A small stepper motor hangs its pulley over a beam. This part holds the motor's plate at the right height above the beam.

- Datum: beam top, midway between two M5 threads that lie 14 apart along the beam. The beam is 22 wide.
- Motor plate: 5 thick, underside 23.5 above the beam, with two slots over the same threads. It slides 1.5 mm either way to tension the belt.
- Cable-chain bracket: flat against a face 14 behind the datum, with two M3 screws 12 apart, 10 above the beam.
- Belt pull: 50 N forward, 9.5 above the beam. The motor, 0.28 kg, sits 36 ahead.
- Pulley flange: 28 ahead of the datum.
- Room across: 30 mm.
- We build 100 a year.

One solid block does the job: 6061, milled from bar to 22 x 28 x 23.5 mm. It is as wide as the beam, and its front stays 14 mm clear of the pulley.

Two 5.5 mm holes run right through. Long M5 screws clamp plate, block and beam together, and slackening the same two frees the plate for tensioning. The tilting moment is 50 x 9.5 + 2.8 x 36 = 576 N mm. Over 14 mm that is about 41 N on a screw, far below what an M5 clamps with.

The chain bracket's M3 threads go 7 mm into the rear face at 6 mm either side of the middle. There they pass the rear through hole with 1.75 mm of metal between. They are drilled in a jig.

The part in CadQuery (millimetres):

```python
"""Y motor riser."""

import cadquery as cq

PITCH = {3: 0.5, 4: 0.7, 5: 0.8, 6: 1.0}
CLEAR = {3: 3.4, 4: 4.5, 5: 5.5, 6: 6.6}
RAIL15 = dict(w=15, h=15, waist=11, pitch=60, hole=4.5, head=7.5, sink=5.3, top=28, gap=4.3, block_w=34, block_l=61.4, steel_l=39.4, holes=(26, 26), thread=4, deep=5)
BED_Z = 186
CARRIAGE_T = 10
CARRIAGE_Z = BED_Z + RAIL15["top"]
CHAIN_R = 38
CHAIN_X = (-95, -168)
CHAIN_Z = 168
CHAIN_EAR_Z = 14
CHAIN_SCREWS_X = (-19, -7)
ARM_X, ARM_Z = -181, CARRIAGE_Z + CARRIAGE_T
BEAM_W = 22
BEAM_H = 24
RISER_L, RISER_H, RISER_SCREWS_Y = 28, 23.5, (117, 131)


def tap(body, d, depth, places):
    """Blind threads, drilled three pitches deeper."""
    return (
        body.pushPoints(places).circle(d / 2).cutBlind(depth)
        .pushPoints(places).circle((d - PITCH[d]) / 2).cutBlind(depth + 3 * PITCH[d])
    )


RISER_Y = sum(RISER_SCREWS_Y) / 2
CHAIN_SCREWS_Z = CHAIN_Z + 2 * CHAIN_R + CHAIN_EAR_Z - ARM_Z - BEAM_H

riser = (
    cq.Workplane("XY")
    .box(BEAM_W, RISER_L, RISER_H, centered=(True, True, False))
    .faces(">Z").workplane(origin=(0, 0, RISER_H))
    .pushPoints([(0, y - RISER_Y) for y in RISER_SCREWS_Y])
    .hole(CLEAR[5])
)
riser = tap(
    riser.copyWorkplane(cq.Workplane("XZ", origin=(0, RISER_L / 2, 0))),
    3,
    7,
    [(CHAIN_X[1] + x - ARM_X, CHAIN_SCREWS_Z) for x in CHAIN_SCREWS_X],
)

result = riser
```
